Between the robot's flange and its vacuum head we need a piece that spreads one small flange to four wide points. Datum: the flange's axis, x and y level.

Above is an ISO 9409-1-160 flange, 200 mm across: six M12 threads on a 160 mm circle, the first at 30° from x, and two 10 mm dowels at x = ±80. A 100 mm recess in its middle holds its own screws and the gearbox's oil drain, and a 7 mm gauge hole in its rim marks +x. Below, the head hangs on four posts at x = ±275, y = ±345. Each has a 38 mm shoulder and an M12 stud that takes its nut on top, 20 mm above the shoulder at most; below its thread the stud is 13.2 mm thick. Together they carry 250 kg, twice that when the arm speeds up.

A valve box with a flat back, 260 mm wide, hangs upright at x = 180, on four M6 screws at y = ±35 and ±100. A hose holder stands on top with two M6 screws at (30, -150) and (110, -150). Heads get swapped, so it must go back in the same place.

Flange, posts and hose holder meet it in two parallel planes, and the box can hang on its edge, so a flat plate will do, with four arms running out to the posts. A 100 mm hole in the middle leaves the flange's recess open. Twice 250 kg is 1.2 kN a post. At their roots, about 193 mm from the post, the arms are 75 mm wide; in 20 mm plate that gives 1,230 x 193 / 4,980 = 48 MPa, comfortable for 6061-T6. The thickness also leaves 7 mm of metal above and below the box's M6 threads in the edge.

Between the arms the outline is drawn in with 60 mm radii, which saves weight that the robot would otherwise lift. On the +x side it leaves a straight edge 268 mm long for the box.

For repeatable swapping, one dowel has a reamed hole and the other a slot 12 mm long that points at the first. The slot sets the angle and forgives small errors in their distance. But dowels and screws also let the plate go on turned half round, with box and hose on the wrong side. So an arrow is engraved on top at (120, 0), 28 mm long and 0.5 mm deep, and whoever fits the plate turns it until the arrow points at the gauge hole in the flange's rim. Its tip lies 6 mm outside the rim, where the flange doesn't cover it. The outline is laser cut; holes and threads are made in a jig, and slot and arrow are milled.

CAD program (FreeCAD, mm):

```python
"""Carrier."""

import math
import FreeCAD as App
import Part
from FreeCAD import Vector

DRILL_POINT = math.tan(math.radians(31))
PITCH = {3: 0.5, 4: 0.7, 5: 0.8, 6: 1, 8: 1.25, 10: 1.5, 12: 1.75, 16: 2, 20: 2.5, 24: 3}
DOWEL_PLAY = 1  # each way along the slot that takes the second of two dowels
CLEAR = {3: 3.4, 4: 4.5, 5: 5.5, 6: 6.6, 8: 9, 10: 11, 12: 13.5, 16: 17.5, 20: 22, 24: 26}
HEAD_DROP = 162
POSTS = (275, 345)
CARRIER_T, CARRIER_WAIST = 20, 180
BOX_W = 260
BOX_Z = 143
CLAMP_AT = (70, -150)
TOOL_SCREW_R = 80
TOOL_PILOT = 100


def circle_of(count, r, start=0.0, at=(0, 0)):
    angles = [math.radians(start + 360 * k / count) for k in range(count)]
    return [(at[0] + r * math.cos(a), at[1] + r * math.sin(a)) for a in angles]


def corners(x, y, at=(0, 0)):
    return [(at[0] + i * x, at[1] + j * y) for i, j in ((1, 1), (-1, 1), (-1, -1), (1, -1))]


def belt(*circles):
    """The outline that a belt takes anticlockwise round circles (x, y, r); it passes a negative one on its other side."""
    following = circles[1:] + circles[:1]
    angles = []
    for (x0, y0, r0), (x1, y1, r1) in zip(circles, following):
        angles.append(math.atan2(y1 - y0, x1 - x0) - math.acos((r0 - r1) / math.hypot(x1 - x0, y1 - y0)))

    def on_circle(circle, a):
        x, y, r = circle
        return Vector(x + r * math.cos(a), y + r * math.sin(a), 0)

    edges = []
    for c0, c1, a0, a1 in zip(circles, following, angles, angles[1:] + angles[:1]):
        edges.append(Part.LineSegment(on_circle(c0, a0), on_circle(c1, a0)).toShape())
        turn = (a1 - a0) % (2 * math.pi)
        if c1[2] < 0:
            turn -= 2 * math.pi
        edges.append(Part.Arc(on_circle(c1, a0), on_circle(c1, a0 + turn / 2), on_circle(c1, a1)).toShape())
    return Part.Face(Part.Wire(edges))


def holes(points, d):
    return [Part.makeCylinder(d / 2, CARRIER_T, Vector(x, y, 0)) for x, y in points]


def tapped(mouth, way, d, depth):
    """Metric coarse threads; a blind one is drilled two pitches deeper."""
    core = round(d - PITCH[d] + 0.001, 1) / 2
    drilled = depth + 2 * PITCH[d]
    thread = Part.makeCylinder(d / 2, depth, mouth, way)
    drill = Part.makeCylinder(core, drilled, mouth, way)
    point = Part.makeCone(core, 0, core * DRILL_POINT, mouth + way * drilled, way)
    return thread.multiFuse([drill, point]).removeSplitter()


def slot_ends(dowels):
    """The second dowel stands in a slot that points at the first: it sets the angle, whatever their distance."""
    (x0, y0), (x, y) = dowels
    return circle_of(2, DOWEL_PLAY, math.degrees(math.atan2(y - y0, x - x0)), (x, y))


def dowel_slot(dowels, width):
    return belt(*((x, y, width / 2) for x, y in slot_ends(dowels)))


def prism(shape, z0, z1):
    return shape.translated(Vector(0, 0, z0)).extrude(Vector(0, 0, z1 - z0))


TOOL_SCREWS, TOOL_DOWELS, TOOL_DOWEL_D = circle_of(6, TOOL_SCREW_R, 30), circle_of(2, TOOL_SCREW_R), 10


def shifted(points, at):
    return [(at[0] + x, at[1] + y) for x, y in points]


BLOCKS = corners(*POSTS)
BOX_SCREWS = [(x, HEAD_DROP - CARRIER_T / 2 - BOX_Z) for x in (-100, -35, 35, 100)]
CLAMP_SCREWS = [(-40, 0), (40, 0)]
ARROW_DEPTH = 0.5
ARROW = [belt((107, 0, 1), (121, -7, 1), (121, 7, 1)), belt((115, 0, 1), (133, 0, 1))]  # head and shaft; it points at the gauge hole in the flange's rim

x, y = POSTS
quarter = [(CARRIER_WAIST + 60, BOX_W / 2 + 4, -60), (x, y, 32), (80, CARRIER_WAIST + 65, -60)]
half = [*quarter, *((-u, v, r) for u, v, r in reversed(quarter))]
plate = prism(belt(*half, *((-u, -v, r) for u, v, r in half)), 0, CARRIER_T)

cuts = holes([(0, 0)], TOOL_PILOT)
cuts += holes(TOOL_SCREWS, CLEAR[12])
cuts += holes(TOOL_DOWELS[:1], TOOL_DOWEL_D)
cuts.append(prism(dowel_slot(TOOL_DOWELS, TOOL_DOWEL_D), 0, CARRIER_T))
cuts += holes(BLOCKS, CLEAR[12])
cuts += holes(shifted(CLAMP_SCREWS, CLAMP_AT), 6)
cuts += [tapped(Vector(CARRIER_WAIST, u, CARRIER_T / 2), Vector(-1, 0, 0), 6, 15) for u, _ in BOX_SCREWS]
head, shaft = [prism(stroke, CARRIER_T - ARROW_DEPTH, CARRIER_T) for stroke in ARROW]
cuts.append(head.fuse(shaft).removeSplitter())

for tool in cuts:
    plate = plate.cut(tool)

result = plate.removeSplitter()
Part.show(result)
```
